Under a robot's waist a greased harness, 30 mm thick, lies in a loose turn and rises through a central liner of 33 mm bore. As the waist turns ±170°, the harness rubs along the iron ceiling above it. There it would catch on nine sunk screw holes, 18 mm across on a 118 mm circle, and on a flush 74 mm steel flange. This part covers both. The ceiling is milled flat over 140 mm and has three M4 threads on the same 118 mm circle, midway between neighbouring holes. From ceiling to floor there are 39 mm. 400 robots a year.

Cables that slide for years want a smooth, soft surface with low friction, so the guard is acetal. It is turned from rod, then drilled and countersunk.

At 138 mm across it just covers the screw holes, which reach out to 136, and stays inside the milled face. It is 4 mm thick, which leaves 35 mm of height for the 30 mm harness.

The 36 mm bore is wider than the liner, so no edge stands in the harness's way. Its lower rim is flared by 3 mm, where the lines bend upward, and the outer edge is broken by 1.5 mm.

Three countersunk M4 screws hold it, with their heads 0.5 mm below the surface so that no line rubs on steel.

The part in FreeCAD (millimetres):

```python
"""Loop guard, drawn upside down: z = 0 lies against the ceiling, and the flared lower rim is on top."""

import math
import FreeCAD as App
import Part
from FreeCAD import Vector

CLEAR = {3: 3.4, 4: 4.5, 5: 5.5, 6: 6.6, 8: 9, 10: 11}
SUNK_HEADS = {4: (8.96, 2.5), 6: (13.44, 4)}  # ISO 10642: head, key
OUT_PCD = 118
GUARD_D, GUARD_BORE, GUARD_T, GUARD_FLARE, GUARD_SINK = 138, 36, 4, 3, 0.5  # covers the ceiling's screw holes and the sleeve's flange, and leads the harness into the sleeve


def polar(r, angle):
    return r * math.cos(math.radians(angle)), r * math.sin(math.radians(angle))


def circle(pcd, count, start=0):
    return [polar(pcd / 2, start + 360 * k / count) for k in range(count)]


def countersunk(z, points, screw, depth, below=0):
    """Holes whose screws' heads lie flush, or so far below."""
    r = CLEAR[screw] / 2
    lead = SUNK_HEADS[screw][0] / 2 - r + below
    hole = turned([(0, 0), (r + lead, 0), (r, -lead), (r, -depth), (0, -depth)])
    return [hole.translated(Vector(x, y, z)) for x, y in points]


def turned(profile):
    """A profile (radius, height) swung about the Z axis."""
    points = [Vector(r, 0, z) for r, z in profile]
    face = Part.Face(Part.makePolygon(points + points[:1]))
    return face.revolve(Vector(0, 0, 0), Vector(0, 0, 1), 360)


def chamfered(profile, breaks):
    """A profile with a 45 degree break of the given size at the numbered corners."""
    out = []
    for k, corner in enumerate(profile):
        if k in breaks:
            p = Vector(corner[0], corner[1], 0)
            for q in (profile[k - 1], profile[(k + 1) % len(profile)]):
                step = (Vector(q[0], q[1], 0) - p).normalize() * breaks[k]
                out.append((p.x + step.x, p.y + step.y))
        else:
            out.append(corner)
    return out


GUARD_PROFILE = chamfered([(GUARD_BORE / 2, 0), (GUARD_D / 2, 0), (GUARD_D / 2, GUARD_T), (GUARD_BORE / 2, GUARD_T)], {0: 0.5, 2: 1.5, 3: GUARD_FLARE})
GUARD_SINKS = countersunk(GUARD_T, circle(OUT_PCD, 3, 60), 4, GUARD_T, GUARD_SINK)

result = turned(GUARD_PROFILE).cut(GUARD_SINKS)
Part.show(result)
```
